A child-size manikin hangs from its stand by a single upright member that passes through the top of its head. Please design that member.

Heights start at the underside of the block on the spine that holds the lower end. The block is 44 mm high, with a 6 mm cross pin at 22 mm that runs sideways. The crown lies between 296 and 314 mm; its hole will be bored to suit, but should stay under 24 mm. The stand's hanger begins at 384 mm, has a blind hole up to 428 mm, and takes an M8 cross bolt at 404 mm. Collars will be clamped on the bare surface above and below the crown.

The manikin and its wet clothes weigh about 200 N. The hard case is someone pulling a foot sideways with 100 N, 1.47 m below the hanger's lower face. The cross bolt runs sideways too. Damp air, and clothing rubs past. Six are needed each year.

Weight hardly matters here; bending does. A pull of 100 N at 1.47 m gives 147 N m at the hanger's lower face. A 20 mm bar has a section modulus of 785 mm³ and carries 187 MPa. At 16 mm it would be 366 MPa, well past where soft stainless yields.

So it is one straight stainless bar of 20 mm, 424 mm long. Bright bar already has the diameter and surface that the block, the collars and the hanger need. The lathe only faces and chamfers the ends, by 1 mm, so that they enter their holes. No step or thread interrupts the loaded length.

Two cross holes are drilled in a jig, which keeps them parallel so that the figure faces forward: 6 mm at 22 mm for the pin, and 8.2 mm at 404 mm for the bolt. At the bolt, half the moment meets about 310 mm³, some 235 MPa: the limit of soft bar, but not of cold-drawn. Bright bar is sold in both states, so this one must be ordered cold-drawn, with a yield strength of at least 350 MPa. The top ends 4 mm short of the blind hole's bottom.

CAD program (OpenSCAD, mm):

```openscad
// Crown post.

$fn = 96;
eps = 1;

SPINE_X = 24;
CROWN_POST_D = 20;
CHAMFER = 1;

HANGER_BLOCK = [-16, SPINE_X, 20, 1086, 1130];
POST_PIN_Z = 1108;
CROWN_PIN_Z = 1490;
CROWN_TOP = 1510;
CROWN_POST_L = CROWN_TOP - HANGER_BLOCK[3];
CROWN_POST_HOLES = [[POST_PIN_Z, 6], [CROWN_PIN_Z, 8.2]];  // [z, d]

module chamfered_rod(d, l, c) {
    r = d / 2;
    rotate_extrude()
        polygon([[0, 0], [r - c, 0], [r, c], [r, l - c], [r - c, l], [0, l]]);
}

difference() {
    chamfered_rod(CROWN_POST_D, CROWN_POST_L, CHAMFER);

    for (h = CROWN_POST_HOLES)
        translate([0, 0, h[0] - HANGER_BLOCK[3]])
            rotate([90, 0, 0])
                cylinder(d = h[1], h = CROWN_POST_D + 2 * eps, center = true);
}
```
